Pilots tell the nose of this toy quadcopter by a blue glowing bar. Four small lamps on a board light it from behind. Datum: x from the centre plane, y rearward from mid-length, z from the ground.

- Nose skin, 1 mm thick, runs in plan through (0, −89), (±14, −87.8), (±22, −84.3), (±28, −79).
- The skin's opening, 0.15 mm larger all round than these x, z corners: (±14, 52), (±21, 51.8), (±25.5, 53), (±27.4, 55.4), (±27.4, 58.4), (±23.6, 59.5), (±17.6, 59.9), (±15, 57.3).
- The bar goes in from behind and must not push out forward.
- Lamp board: 34 x 5.4 mm, front face at y −80.5, two 1.4 mm thread-forming screws at x ±13.8, z 54.7. The bar carries it.
- Nose bumps and dry outdoor use.
- Yearly need: 100,000.

Polycarbonate passes the light and stands a bump on the nose. It is injection moulded, because the bar follows a curve and carries its own lamp board.

The visible part fills the opening and stands 0.5 mm proud of the skin. Its back lies 2.3 mm behind the skin's surface, which makes it 2.8 mm thick. In the middle this leaves about 6 mm to the lamp board, over which four points of light can spread.

Two flanges bear on the inside of the skin. The lower is 38 mm wide and reaches below the opening; the upper is about 56 mm wide and reaches just past both ends. They stop the bar from coming out forward and give the glue its area.

Two bosses run back to y −80.5. They are about 3.2 mm across at the tip, with 1.1 mm pilot holes 4 mm deep, so bar and lamps go in as one unit. The holes as drawn are too tight: 1.1 mm is 0.79 of the screw's diameter, and polycarbonate, which cracks under lasting strain, wants about 0.85. They must be opened to 1.2 mm before the mould is made.

The model, in build123d:

```python
"""Light bar."""

import math
from functools import cache
from build123d import *

WALL = 1
PIN_DRAFT = 0.6  # the bar's outline and its flanges
LEAD_IN = 0.3
SMALL = (1.4, 4, 1.1, 1.6, 3.2, 3.2)
PILOT_DEPTH = 4.7
PLAN = [(0, -89), (14, -87.8), (22, -84.3), (28, -79), (30.7, -72), (31.8, -62), (32, -48), (30.5, -16), (27.4, 28), (25.2, 60), (23.4, 78), (22.2, 84), (18.6, 87.4), (10, 88.6), (0, 89)]
PLAN_NOSE, PLAN_TAIL = 5, 10  # the points at which nose, flank and tail meet
BEAM, HALF_LENGTH = 28, 89
LIGHT_BAR = [(14, 52), (21, 51.8), (25.5, 53), (27.4, 55.4), (27.4, 58.4), (23.6, 59.5), (17.6, 59.9), (15, 57.3)]
BAR_PROUD, BAR_DEPTH, BAR_BACK = 0.5, 2.3, -76.5
STRIP_HOLES = 13.8
STRIP_Y = -80.5
STRIP_Z = 54.7
CUT = Mode.SUBTRACT


def tan(degrees):
    return math.tan(math.radians(degrees))


def both(half):
    """A symmetric outline from its right half."""
    return [*half, *((-x, y) for x, y in reversed(half) if x)]


def outline(points, r=0, inset=0):
    """A polygon drawn in by inset, its corners rounded to r (one radius, or one for each corner)."""
    corners = [Vector(*p) for p in points]
    turn = math.copysign(1, sum(a.cross(b).Z for a, b in zip(corners, corners[1:] + corners[:1])))
    moved = []
    for a, b, c in zip(corners[-1:] + corners, corners, corners[1:] + corners[:1]):
        m, n = (Vector(0, 0, turn).cross(e).normalized() for e in (b - a, c - b))
        moved.append(b + (m + n) * (inset / (1 + m.dot(n))))
    face = Face(Wire.make_polygon(moved[::int(turn)]))
    for corner, radius in zip(moved, r if isinstance(r, tuple) else [r] * len(moved)):
        if radius:
            face = face.fillet_2d(max(radius - inset, 0.3), [face.vertices().sort_by_distance(corner)[0]])
    return face


def oblong(w, h, x=0, y=0, r=0, inset=0):
    return outline([(x - w / 2, y - h / 2), (x + w / 2, y - h / 2), (x + w / 2, y + h / 2), (x - w / 2, y + h / 2)], r, inset)


def prism(face, start, end, draft=0, plane=Plane.XY):
    """The face extruded from one height to another, narrowing on its way by the draft."""
    face, way = plane.offset(start) * face, plane.z_dir * (end - start)
    face = face if face.normal_at().dot(way) > 0 else -face
    if not draft:
        return Solid.extrude(face, way)
    edges, up, lean = face.outer_wire().order_edges(), way.normalized(), way.length * tan(draft)
    points = [e @ u for e in edges for u in (0, 0.5)]
    turn = math.copysign(1, sum(a.cross(b).dot(up) for a, b in zip(points, points[1:] + points[:1])))
    inward = lambda edge, u: up.cross(edge % u) * turn
    corners = [b @ 0 + way + (m + n) * (lean / (1 + m.dot(n))) for a, b in zip(edges[-1:] + edges, edges) for m, n in [(inward(a, 1), inward(b, 0))]]
    top = [Edge.make_line(a, b) if e.geom_type == GeomType.LINE else Edge.make_three_point_arc(a, e @ 0.5 + way + inward(e, 0.5) * lean, b) for e, a, b in zip(edges, corners, corners[1:] + corners[:1])]
    return Solid.make_loft([Wire(edges), Wire(top)], True)


def prism_y(face, start, end, draft=0):
    return prism(face, -start, -end, draft, Plane.XZ)


def pin(x, y, start, end, d, draft=PIN_DRAFT, plane=Plane.XY):
    """A round boss or core pin, d across where it starts."""
    base = Plane(plane.from_local_coords((x, y, start)), z_dir=plane.z_dir * (end - start))
    height = abs(end - start)
    return Solid.make_cone(d / 2, d / 2 - height * tan(draft), height, base) if draft else Solid.make_cylinder(d / 2, height, base)


def pin_y(x, z, start, end, d, draft=PIN_DRAFT):
    return pin(x, z, -start, -end, d, draft, Plane.XZ)


def bore(x, y, mouth, end, d, plane=Plane.XY):
    """A straight hole with a lead-in at its mouth."""
    way = math.copysign(1, end - mouth)
    return pin(x, y, mouth, end, d, 0, plane).fuse(pin(x, y, mouth - way * 0.05, mouth + way * (LEAD_IN + 0.1), d + 2 * LEAD_IN + 0.1, 45, plane)).solid()


def pilot(x, y, mouth, way, screw, depth=PILOT_DEPTH, plane=Plane.XY):
    return bore(x, y, mouth, mouth + way * depth, screw[2], plane)


def plan(z, t=0, tuck=0):
    """The fuselage's outline at a height: nose, flank, tail, flank."""
    ring = [Vector(x * (1 - tuck / BEAM), y * (1 - tuck / HALF_LENGTH), z) for x, y in both(PLAN)]
    count = len(ring)
    steps = [math.dist(a, b) for a, b in zip(both(PLAN), both(PLAN)[1:] + PLAN[:1])]
    ways = [((ring[k] - ring[k - 1]).normalized() * steps[k] + (ring[(k + 1) % count] - ring[k]).normalized() * steps[k - 1]).normalized() for k in range(count)]
    ring = [p + Vector(0, 0, 1).cross(way) * t for p, way in zip(ring, ways)]
    edges = []
    for first, last in ((-PLAN_NOSE, PLAN_NOSE), (PLAN_NOSE, PLAN_TAIL), (PLAN_TAIL, count - PLAN_TAIL), (count - PLAN_TAIL, count - PLAN_NOSE)):
        run = [sum(steps[j % count] for j in range(first, k)) for k in range(first, last + 1)]
        edges.append(Edge.make_spline([ring[k % count] for k in range(first, last + 1)], [ways[first], ways[last]], parameters=run, scale=False))
    return Wire(edges)


@cache
def nose(t=0):
    return prism(Face(plan(0, t)), 40, 66)


def light_bar_outline(inset=0):
    return outline(both(LIGHT_BAR), 0.8, inset)


with BuildPart() as bar:
    add(prism_y(light_bar_outline(), BAR_BACK, -92, PIN_DRAFT) & nose(-BAR_PROUD))
    add(prism_y(oblong(2 * LIGHT_BAR[1][0] - 4, 2.4, 0, LIGHT_BAR[0][1]), BAR_BACK, -92, PIN_DRAFT) & nose(WALL + 0.02))
    add(prism_y(oblong(2 * LIGHT_BAR[3][0] + 1.8, 2.3, 0, LIGHT_BAR[3][1] + 1.25), BAR_BACK, -92, PIN_DRAFT) & nose(WALL + 0.02))
    add(nose(BAR_DEPTH), mode=CUT)
    add([pin_y(side * STRIP_HOLES, STRIP_Z, -87, STRIP_Y, SMALL[5] + 0.3, 1.3) for side in (1, -1)])
    add([pilot(side * STRIP_HOLES, STRIP_Z, -STRIP_Y, 1, SMALL, 4, Plane.XZ) for side in (1, -1)], mode=CUT)

result = bar.part
```
